In the neck drive of a companion robot a pinion must slip when somebody forces the head, and this part carries that pinion on the servo's output. The servo has a 25-tooth spline, 5.9 mm outside and 4.5 long, with an M3 thread in its end; its case ends where the spline begins. The brass pinion is 10 mm wide with an 11 mm bore, and a bought tolerance ring for a 10 mm shaft fits between and slips at 0.8 N·m; a washer of 3.2 × 15 × 0.8 mm closes the top under an M3 screw. The drive runs dry indoors, and 2,000 are built a year.

The slipping ring needs a smooth, rust-free and truly round seat, so the hub is turned from stainless steel 303. Its 10 mm barrel carries the ring. A flange 15 mm across and 0.9 thick below, and the washer above, keep the pinion in place; the barrel is 0.1 mm longer than the pinion, so the screw clamps the hub and leaves the pinion free to slip.

A blind splined socket 4 mm deep is rotary broached into the foot. The servo's spline is 4.5 mm long, so the hub seats on the spline's end and stays 0.5 mm clear of the case. At 0.8 N·m the 25 teeth share 283 N. A 3.2 mm hole lets the M3 screw through, and at least 1.9 mm of wall remains between the socket and the barrel's outside.

Teeth that ran right to the flat floor would leave the broach's chips no room, and a sharp mouth would give the broach no start. So the socket has a groove 6.2 mm across and 0.8 wide at its floor, turned through the pilot hole before broaching, and a 45° chamfer 6.5 mm across at its mouth. The hub still seats on the floor at 4 mm. A socket of the spline's exact size wouldn't slide on, so the broach is 0.02 mm larger in radius. About 2.7 mm of full teeth remain, which overlap the servo's by 0.23 mm in height; their flanks bear about 18 MPa, which is low.

The part in build123d (millimetres):

```python
"""Pinion hub. Sits on the servo's spline. The pinion slips on it, between flange and washer, when the head is forced or meets a hand."""

from math import cos, radians, sin
from build123d import *

PAN_Z = 512
PAN_T = 3
GEAR_Z = 518
PINION_W = 10
SERVO_CASE = 8.5
SPLINE_D = 5.9
SPLINE_L = 4.5
CLUTCH_D = 10


def on_circle(diameter, count, start=0):
    turns = [radians(start + 360 * k / count) for k in range(count)]
    return [(diameter / 2 * cos(turn), diameter / 2 * sin(turn)) for turn in turns]


def turned(*outline):
    """A solid of revolution about z from its outline in (radius, z) or (radius, z, fillet)."""
    with BuildPart() as body:
        with BuildSketch(Plane.XZ) as section:
            Polygon(*[p[:2] for p in outline], align=None)
            for r, z, radius in [p for p in outline if len(p) == 3]:
                fillet(section.vertices().sort_by_distance((r, z, 0))[0], radius)
        revolve(axis=Axis.Z)
    return body.part


SPLINE_ROOT = SPLINE_D - 0.5
SPLINE_PLAY = 0.02  # in radius, so that the hub slides on
SPLINE_OUTLINE = [p for pair in zip(on_circle(SPLINE_D + 2 * SPLINE_PLAY, 25), on_circle(SPLINE_ROOT + 2 * SPLINE_PLAY, 25, 7.2)) for p in pair]


def spline(z0, z1):
    """The room for a servo's 25 tooth output spline."""
    return Solid.extrude(Face(Wire.make_polygon([(x, y, z0) for x, y in SPLINE_OUTLINE])), (0, 0, z1 - z0))


PINION_SOCKET, PINION_SEAT, PINION_WASHER = PAN_Z - PAN_T + SERVO_CASE + SPLINE_L - GEAR_Z, 0.9, (3.2, 15, 0.8)
SOCKET_MOUTH, SOCKET_GROOVE_D, SOCKET_GROOVE_W = 6.5, 6.2, 0.8  # the chamfer starts the broach, and the groove at the floor takes its chips
SOCKET_TURNED = [(SOCKET_MOUTH / 2, 0), (SOCKET_MOUTH / 2 - 1, 1), (SOCKET_MOUTH / 2 - 1, PINION_SOCKET - SOCKET_GROOVE_W),
                 (SOCKET_GROOVE_D / 2, PINION_SOCKET - SOCKET_GROOVE_W), (SOCKET_GROOVE_D / 2, PINION_SOCKET)]
PINION_HUB_L = PINION_SEAT + PINION_W + 0.1
PINION_HUB_OUTSIDE = [(PINION_WASHER[1] / 2, 0), (PINION_WASHER[1] / 2, PINION_SEAT), (CLUTCH_D / 2, PINION_SEAT), (CLUTCH_D / 2, PINION_HUB_L - 0.5), (CLUTCH_D / 2 - 0.3, PINION_HUB_L)]

with BuildPart() as hub:
    add(turned((PINION_WASHER[0] / 2, 0), *PINION_HUB_OUTSIDE, (PINION_WASHER[0] / 2, PINION_HUB_L)))
    add(spline(0, PINION_SOCKET), mode=Mode.SUBTRACT)
    add(turned((0, 0), *SOCKET_TURNED, (0, PINION_SOCKET)), mode=Mode.SUBTRACT)

result = hub.part
```
